- Passes the hand-turned shaft of a tap changer through a transformer's cover, seals it against oil, and shows and locks its five places.
- Datum: the cover's underside, z = 0. The cover is 6.35 mm mild steel with a 32.3 mm hole.
- Shaft: 15.94 mm in diameter, with O-rings 12 x 2.5 in grooves 12 mm in diameter at z = 12 and 26. Its 22 mm shoulder comes up to z = 0.
- Knob: 76 mm in diameter, underside at z = 40.5. An M6 lock screw at radius 30 reaches 6 mm below it. Opposite, at radius 20, a 5 mm stop pin reaches 4 mm below it.
- Places: 45° apart, from -90° to +90°. Hand torque 2 N m.
- Outdoors above, hot oil below, 0.35 bar. 200 a year.

One turned piece of S235 combines bearing, seal housing and dial, and welds straight to the cover. A 32 mm spigot centres it in the hole, and a 40 mm neck stands on the cover.

The bore is 16 mm, so the shaft runs with 0.06 mm of clearance. Each 2.5 mm O-ring is squeezed into 2 mm. The bore widens to 18 mm at its lower end, to lead the rings in without cutting them.

The dial is 88 mm across and 10 mm thick, with its top at z = 40. It shows 6 mm all round beyond the knob, where milled ticks mark the places. Five 6.6 mm holes at radius 30 take the lock screw. At 2 N m the screw sees only 67 N.

A curved groove, 5.2 mm wide and 5 mm deep, guides the stop pin through 180° and ends the travel both ways.

The part in OpenSCAD (millimetres):

```openscad
// Tap gland.

$fn = 96;

PL6 = 6.35;
CLEAR = 6.6;  // M6
TAP_TURN = 45;
TAP_PLACES = 5;
TAP_RANGE = TAP_TURN * (TAP_PLACES - 1) / 2;
SHAFT_D = 16;
GLAND_SPIGOT_D = 32;
GLAND_H = 40;
DIAL_D = 88;
DIAL_T = 10;
TICK = 0.5;
LOCK_R = 30;
STOP_R = 20;
STOP_W = 5.2;
STOP_DEPTH = 5;
TAP_ANGLES = [for (k = [0 : TAP_PLACES - 1]) k * TAP_TURN - TAP_RANGE];
eps = 0.01;

bore = SHAFT_D / 2;
spigot = GLAND_SPIGOT_D / 2;
dial = DIAL_D / 2;
under = GLAND_H - DIAL_T;

function arc(centre, r, from, to, steps = 16) =
    [for (i = [0 : steps]) let (a = from + (to - from) * i / steps) centre + r * [cos(a), sin(a)]];

// The (r, z) section of the gland.
module half_section() {
    polygon(concat(
        [[bore, 2], [bore + 1, 0]],
        arc([spigot - 0.5, 0.5], 0.5, -90, 0),
        [[spigot, PL6], [20, PL6]],
        arc([22, under - 2], 2, 180, 90),
        arc([dial - 1, under + 1], 1, -90, 0),
        arc([dial - 1, GLAND_H - 1], 1, 0, 90),
        [[bore, GLAND_H]]
    ));
}

module tick() {
    translate([LOCK_R, 0, GLAND_H])
        rotate([90, 0, 90])
            linear_extrude(dial)
                polygon([[0, -TICK], [TICK + eps, eps], [-TICK - eps, eps]]);
}

module stop_slot() {
    translate([0, 0, GLAND_H - STOP_DEPTH]) {
        rotate(180 - TAP_RANGE)
            rotate_extrude(angle = 2 * TAP_RANGE, $fn = 192)
                translate([STOP_R - STOP_W / 2, 0])
                    square([STOP_W, STOP_DEPTH + eps]);
        for (a = [180 - TAP_RANGE, 180 + TAP_RANGE])
            rotate(a)
                translate([STOP_R, 0, 0])
                    cylinder(d = STOP_W, h = STOP_DEPTH + eps);
    }
}

difference() {
    rotate_extrude($fn = 192) half_section();

    for (a = TAP_ANGLES)
        rotate(a) {
            translate([LOCK_R, 0, under - eps])
                cylinder(d = CLEAR, h = DIAL_T + 2 * eps);
            tick();  // the lock screw points to these
        }

    stop_slot();
}
```
